Between the two arm hinges on each side of a drone, the frame is open. Close it against fingers and debris, but let cooling air through.

Two level plates lie 40 mm apart. Each has a pair of 3.1 mm holes, 21 mm apart, one pair exactly above the other. Take the middle of the lower pair, on that plate's upper face, as datum. The plates' edges run 4.5 mm outside the line of holes. Only near the front hinge does the lower plate's edge turn inward, to make room for the folding arm: 21 mm from the datum it is already down to 2.5 mm outside that line. The lower plate is 6 mm thick and the upper one 1.9 mm, and nothing may stand out of its top. The hinges leave 53 mm of length, centred on the datum. The upper plate is put on last. The part carries no load beyond a pressing hand. It is used outdoors. A drone has two, so 300 a year.

As the upper plate goes on last, it can trap the panel, and no screws are needed. The panel is a 1.8 mm wall, 51 mm long and 40 mm high, which leaves about 1 mm to the hinge at each end.

Two round columns of 4.4 mm stand behind it on the line of the holes. Their ends bear on both plates, and 2.7 mm pegs go on into the holes. The pegs are 1.7 mm long, so they stay 0.2 mm below the upper plate's top. The outer face lies 2.5 mm outside the holes and thus 2 mm inside the plates' edges, which take the knocks. Only at the front do the wall's last 4 mm stand past the lower plate's edge; there the hinge beside them stands further out and shields them.

Three upright slots, 24 x 2 mm, pass air and are too narrow for a finger. Printed PA12 in black needs neither tool nor paint.

The model, in OpenSCAD:

```openscad
// Side panel. Closes the frame between two hinges; its pegs stand in the lower plate (core) and the upper one (deck).
//
// The origin is the middle of the outer face, 2.5 mm outside and 20 mm above the brief's datum; x points outward, z up.

$fn = 96;

WALL = 1.8;
SIDE_PANEL_X = 84;
SIDE_PANEL_L = 51;
PEG_X = 81.5;
PEG_PITCH = 21;
PEG_D = 3;
CORE_Z = 385;
CORE_T = 6;
CORE_TOP = CORE_Z + CORE_T;
DECK_Z = 431;
DECK_T = 1.9;
eps = 0.01;

half = (DECK_Z - CORE_TOP) / 2;
pegs = [for (s = [1, -1]) [PEG_X - SIDE_PANEL_X, s * PEG_PITCH / 2]];

module discs(diameter, height, spots) {
    for (p = spots)
        translate(p)
            cylinder(d = diameter, h = height, center = true);
}

// Upright slot in y, z
module slot(length, width) {
    hull()
        for (s = [1, -1])
            translate([0, s * (length - width) / 2])
                circle(d = width);
}

difference() {
    union() {
        translate([-WALL, -SIDE_PANEL_L / 2, -half])
            cube([WALL, SIDE_PANEL_L, 2 * half]);
        discs(4.4, 2 * half, pegs);
        discs(PEG_D - 0.3, 2 * (half + DECK_T - 0.2), pegs);
    }
    for (y = [-SIDE_PANEL_L / 2 + 7, 0, SIDE_PANEL_L / 2 - 7]) // air slots
        translate([-WALL - eps, y, 0])
            rotate([90, 0, 90])
                linear_extrude(WALL + 2 * eps)
                    slot(24, 2);
}
```
